A small knob at the left of a microscope raises the condenser by 24 mm, and this part takes the knob's turn to a rack of module 0.4, 8 mm wide, with its pitch line 3.4 mm from the turning axis. Measured from the rack's middle, it runs in a bracket with an 8.5 mm bore from 6.5 mm left to a 12.5 mm spot face 26.5 mm right, and a 6 mm bore from there to a face 25.1 mm left; on that face lies a 7 x 10 mm wave spring, 2 mm high at 35 N, and then the knob, whose 14 mm hub has a 3.95 mm bore with a flat 1.5 mm off the axis. Allow 5 N for what it lifts, which must stay where it is left; ethanol and oil get on it, and 2,000 a year are needed.

The pitch line asks for 2 x 3.4 / 0.4 = 17 teeth. They are 10 mm wide, 1 mm more than the rack on each side.

Friction has to hold the condenser. The spring pushes the knob against a clip in a 3.2 mm groove, and so pulls an 11.5 mm head onto the spot face. At an assumed friction of 0.1 that gives 35 x 0.1 x (5 + 4.25) = 32 N mm, against 5 x 3.4 = 17 from the weight. The shoulder behind the knob stops 0.4 mm short of it, so the spring's force isn't lost there.

The shaft goes in from the right, so it gets thinner to the left: a journal of 8.46 mm, teeth of 7.6, a journal of 5.96 and a flatted end of 3.96. Beside the teeth the stem is 5.7 mm, just under their root, for 11 mm each way, so that the hob can run out.

Stainless 303 turns freely and withstands ethanol.

The model, in FreeCAD:

```python
"""Lift pinion. It turns about Z, which points right; z = 0 is the rack's middle."""

import FreeCAD as App
import Part
from FreeCAD import Vector
from math import acos, cos, pi, radians, sin, tan

PLAY = 0.05
LIFT_GEAR = (0.4, 17)


def polygon(points):
    return Part.Face(Part.makePolygon(points + points[:1]))


def turned(*profile):
    """A round piece from (diameter, z) points."""
    return polygon([Vector(d / 2, 0, z) for d, z in profile]).revolve(Vector(0, 0, 0), Vector(0, 0, 1), 360)


def drill(d, depth, z):
    """A hole down from z, with a conical bottom."""
    hole = Part.makeCylinder(d / 2, depth + 0.5, Vector(0, 0, z - depth))
    return hole.fuse(Part.makeCone(0, d / 2, 0.3 * d, Vector(0, 0, z - depth - 0.3 * d)))


def gear(module, teeth, z0, z1):
    """Involute teeth at 20 degrees with 0.04 of backlash; the first lies on +X."""
    pitch = module * teeth / 2
    base, root, tip = pitch * cos(radians(20)), pitch - 1.25 * module, pitch + module

    def point(r, k, side):
        roll = acos(min(base / r, 1))
        angle = 2 * pi * k / teeth + side * ((pi * module / 4 - 0.02) / pitch + tan(radians(20)) - radians(20) - tan(roll) + roll)
        return Vector(r * cos(angle), r * sin(angle), z0)

    radii = sorted({root, max(base, root), pitch, tip})
    outline = polygon([point(r, k, side) for k in range(teeth) for side in (-1, 1) for r in radii[::-side]])
    return outline.extrude(Vector(0, 0, z1 - z0))


LIFT_CENTRE = (3, 1, 27.8)
SMALL_SEAT = (3.96, 1.5, 14, (3.2, 7, 0.6))
LIFT_KNOB_Z = -27.1
LIFT_FLAT = -27


def knob_end(seat, top):
    """The end of a shaft with its clip groove, for a knob whose top is at that height."""
    d, _, hub, (groove, _, clip) = seat
    low = top - hub - clip
    return [(d, low - 1.5), (d, low), (groove, low), (groove, low + clip + PLAY), (d, low + clip + PLAY)]


def knob_flat(seat, top):
    return Part.makeBox(4 - seat[1], 8, 30, Vector(seat[1], -4, top - 30))


end = knob_end(SMALL_SEAT, LIFT_KNOB_Z)
shaft = turned((0, end[0][1]), *end, (3.96, -26.7), (5.96, -26.7), (5.96, -16), (5.7, -16), (5.7, 16), (8.46, 16), (8.46, 26.5), (11.5, 26.5), (11.5, 27.8), (0, 27.8))
shaft = shaft.fuse(gear(*LIFT_GEAR, -5, 5))
shaft = shaft.cut(knob_flat(SMALL_SEAT, LIFT_FLAT))
shaft = shaft.cut(drill(*LIFT_CENTRE))

result = shaft.removeSplitter()
Part.show(result)
```
